- One of a pair of ears on a grapple shell, holding the closing cylinder's base pin and a tie-link pin.
- Datum: shell pivot, x outward, y up. Pins of 60 mm at (−44.1, 131.8) and (32.6, −117.6).
- The cylinder's eye is 80 mm wide, between the ears. Its 160 mm barrel starts 58 mm from the pin and points 7 to 65 degrees below the −x direction.
- Cross tube, 139.7 mm, at (180, 10). The shell's skin leaves it 82 mm above its centre, sloping down 7 degrees.
- Back plate: underside from (4, 247), falling 24 degrees outward; a window takes up its length from 70 to 260 mm. At 354 mm it bends down a further 17 degrees, with a 12 mm inside radius, and its foot stands on the skin.
- Each ear takes 232 kN push, 144 kN pull at the cylinder's pin. The tie link brings up to 80 kN, shared with another ear beyond it.
- Dusty, outdoors. 300 a year.

The barrel is wider than the gap between the ears, so it decides the outline. Round the base pin the ear has a 55 mm radius, 3 mm short of the barrel's end, and below it a 32 mm notch makes room as the barrel swings.

That leaves little width, so I take it in thickness. At 40 mm the pin bears with 232,000 / (60 × 38) = 102 MPa, and the pull on the eye's two sides is 144,000 / (2 × 25 × 40) = 72 MPa. The push goes outward, where a larger crown of 63 mm radius backs the pin.

The ear wraps the tube for three quarters of a turn, its tail lies on the skin, and it meets the back plate from 270 mm on, past the window. It is cut from S355 plate, which welds to all three. The pin bores keep stock and are finished in line after welding.

The part in CadQuery (millimetres):

```python
"""Long inner ear."""

import math
import cadquery as cq

BASE_ARM, BASE_ANGLE = 139, 108.5  # the cylinder's base pin
LINK_ARM = 122
LINK_ANGLE = -74.5
LEAD_IN = 1
TUBE_GAP = 0.8
TUBE_AT = (180, 10)
TUBE_D = 139.7
TUBE_SEAT_R = TUBE_D / 2 + TUBE_GAP
TUBE_WRAP_R = 93
EAR_RESTS = 220
BACK_AT, BACK_R = (381, -122), 199
SKIN_RECESS = 11
INNER_EAR_T = 40
INNER_TIE = 270
LINK_EAR_R = 55
INNER_EAR_R = 55
EAR_TOP, EAR_KNEE, EAR_TAIL = (10, 260), (336, 113), 200
INNER_CROWN, BARREL_NOTCH = (-35, 140, 63), (-22, 36, -32)  # backs the base pin, and clears the barrel
BACK_T, BACK_RECESS, BACK_BEND_R = 8, 6, 12
PIN_D = 60


def polar(radius, angle, centre=(0, 0)):
    return (centre[0] + radius * math.cos(math.radians(angle)), centre[1] + radius * math.sin(math.radians(angle)))


def heading(a, b):
    return math.degrees(math.atan2(b[1] - a[1], b[0] - a[0]))


def on_leg(along, up):
    """A point of a shell, along the skin's upper leg from the cross tube's centre."""
    return polar(up, LEG_ANGLE + 90, polar(along, LEG_ANGLE, TUBE_AT))


def on_back(along, under):
    """A point of a shell, along the back plate's slope from EAR_TOP and square below it; the plate's underside is 14 below."""
    return polar(under, BACK_ANGLE - 90, polar(along, BACK_ANGLE, EAR_TOP))


BASE_PIN = polar(BASE_ARM, BASE_ANGLE)
LINK_PIN = polar(LINK_ARM, LINK_ANGLE)
LEG_ANGLE = heading(TUBE_AT, BACK_AT) + math.degrees(math.asin((BACK_R - TUBE_WRAP_R) / math.dist(TUBE_AT, BACK_AT)))
SKIN_UP = TUBE_WRAP_R - SKIN_RECESS
BACK_ANGLE = heading(EAR_TOP, EAR_KNEE)
BACK_BEND = BACK_ANGLE - heading(EAR_KNEE, on_leg(EAR_TAIL, SKIN_UP))


def band(*circles):
    """The outline of a band that runs anticlockwise round these circles; radius 0 is a corner."""
    circles = [(*c, 0)[:3] for c in circles]
    runs = []
    for a, b in zip(circles, circles[1:] + circles[:1]):
        out = heading(a, b) - 90 - math.degrees(math.asin(round((b[2] - a[2]) / math.dist(a[:2], b[:2]), 12)))
        runs.append((polar(a[2], out, a), polar(b[2], out, b), out))
    outline = cq.Workplane("XY").moveTo(*runs[0][0])
    for (start, end, out), (onward, _, next_out), c in zip(runs, runs[1:] + runs[:1], circles[1:] + circles[:1]):
        if math.dist(start, end) > 0.001:
            outline = outline.lineTo(*end)
        if c[2]:
            sweep = (next_out - out) % 360 if c[2] > 0 else -((out - next_out) % 360)
            outline = outline.threePointArc(polar(c[2], out + sweep / 2, c), onward)
    return outline.close()


def setback(angle, outside_radius):
    return outside_radius * math.tan(math.radians(angle / 2))


def tube_seat(angle):
    """The centre of a seat that lies on the cross tube at that angle, and has all its play opposite."""
    return polar(-TUBE_GAP, angle, TUBE_AT)


def ear_blank(before, tail, after, thickness):
    """An ear that wraps the cross tube for three quarters of a turn, and whose tail lies on the skin."""
    seat = cq.Workplane("XY").moveTo(*tube_seat(EAR_RESTS)).circle(TUBE_SEAT_R).extrude(thickness)
    return (
        band(*before, (*TUBE_AT, TUBE_WRAP_R), on_leg(TUBE_WRAP_R, 0), TUBE_AT, on_leg(0, SKIN_UP), on_leg(tail, SKIN_UP), *after)
        .extrude(thickness)
        .cut(seat)
    )


BACK_UNDER = BACK_RECESS + BACK_T
BACK_KNEE = setback(BACK_BEND, BACK_UNDER + BACK_BEND_R)
BACK_FOOT_ANGLE = math.radians(LEG_ANGLE - BACK_ANGLE + BACK_BEND)
INNER_TAIL = EAR_TAIL - BACK_UNDER / math.sin(BACK_FOOT_ANGLE)
INNER_EAR_BACK = [(*on_back(math.dist(EAR_TOP, EAR_KNEE) - BACK_KNEE, BACK_UNDER + BACK_BEND_R), BACK_BEND_R), on_back(INNER_TIE, BACK_UNDER)]

pins = cq.Workplane("XY").pushPoints([BASE_PIN, LINK_PIN]).circle(PIN_D / 2).extrude(INNER_EAR_T)

# the pin bores are chamfered at both ends
result = (
    ear_blank([INNER_CROWN, (*BASE_PIN, INNER_EAR_R), BARREL_NOTCH, (*LINK_PIN, LINK_EAR_R)], INNER_TAIL, INNER_EAR_BACK, INNER_EAR_T)
    .cut(pins)
    .edges("%CIRCLE")
    .filter(lambda e: abs(e.radius() - PIN_D / 2) < 0.01)
    .chamfer(LEAD_IN)
)
```
